One end piece should turn both the bar knobs and the keys on our switchgear, without a tool change.

The knobs are bars 8 mm thick, and the keys have flat bows 2.5 mm thick; either can be gripped over 12 mm of depth. The robot arrives up to 2 mm off centre. The piece sits on a spindle of 13.95 mm diameter. Taking the spindle's end as datum, a 5 mm cross hole lies 7 mm back, for a 5 × 24 spring pin, and the tool's fixed nose ends 15 mm back. Torque is 5 N m in normal use and 12 N m when something jams. It meets hardened keys many times a day, indoors. Keep it under 35 mm across, so that it gets in beside other knobs. 40 a year.

Two crossed slots in one face do both jobs: 8.5 mm wide for the bar knob and 3 mm for the key's bow, half a millimetre over each. Both are 12 mm deep. Their mouths open by 2 mm a side, so a bar or bow that is 2.25 mm off centre still finds its way in.

The slots leave four prongs, which carry the torque. At 12 N m two of them take about 545 N each. Loaded right at the tip, that bends their roots with roughly 50 MPa. Wear matters more than strength, so I turn it from 42CrMo4, slot it and harden it.

At 30 mm diameter it stays slim. The back has a 14.1 mm bore, 14 mm deep, which ends 1 mm clear of the nose. A 5 mm cross hole at mid-depth takes the spring pin, whose ends lie 3 mm below the surface and can't catch. Total length is 28 mm, with 2 mm of steel between bore and slots.

The model, in CadQuery:

```python
"""Key tool socket. A fork of two crossed slots: the wide one goes over a switch's bar knob, the narrow one over a key's bow.

Its back lies on z = 0 and its slots open upward; the spindle's end, the brief's datum, comes at z = 14."""

import cadquery as cq

SPRING_PIN = dict(d=5, l=24, wall=1, slot=0.6)  # ISO 8752
SPINDLE_D = 14
SOCKET_SEAT = 14
KEY_SOCKET = dict(d=30, l=28, slots=(8.5, 3), deep=12, lead_in=2)


def key_socket_blank():
    return (
        cq.Workplane("XY")
        .circle(KEY_SOCKET["d"] / 2)
        .extrude(KEY_SOCKET["l"])
        .faces("<Z")
        .edges()
        .chamfer(1)
        .faces(">Z")
        .edges()
        .chamfer(1.5)
        .faces("<Z")
        .workplane()
        .hole(SPINDLE_D + 0.1, SOCKET_SEAT)
        .faces("<Z")
        .edges(cq.selectors.RadiusNthSelector(0))
        .chamfer(0.4)
    )


S = KEY_SOCKET
socket = key_socket_blank()
for w, plane in zip(S["slots"], ("XZ", "YZ")):
    flank = [
        (w / 2, S["l"] - S["deep"]),
        (w / 2, S["l"] - S["lead_in"]),
        (w / 2 + S["lead_in"], S["l"]),
    ]
    slot = (
        cq.Workplane(plane)
        .polyline(flank + [(-x, z) for x, z in flank[::-1]])
        .close()
        .extrude(S["d"], both=True)
    )
    socket = socket.cut(slot)

pin_hole = (
    cq.Workplane("YZ")
    .center(0, SOCKET_SEAT / 2)
    .circle(SPRING_PIN["d"] / 2)
    .extrude(S["d"], both=True)
)

result = socket.cut(pin_hole)
```
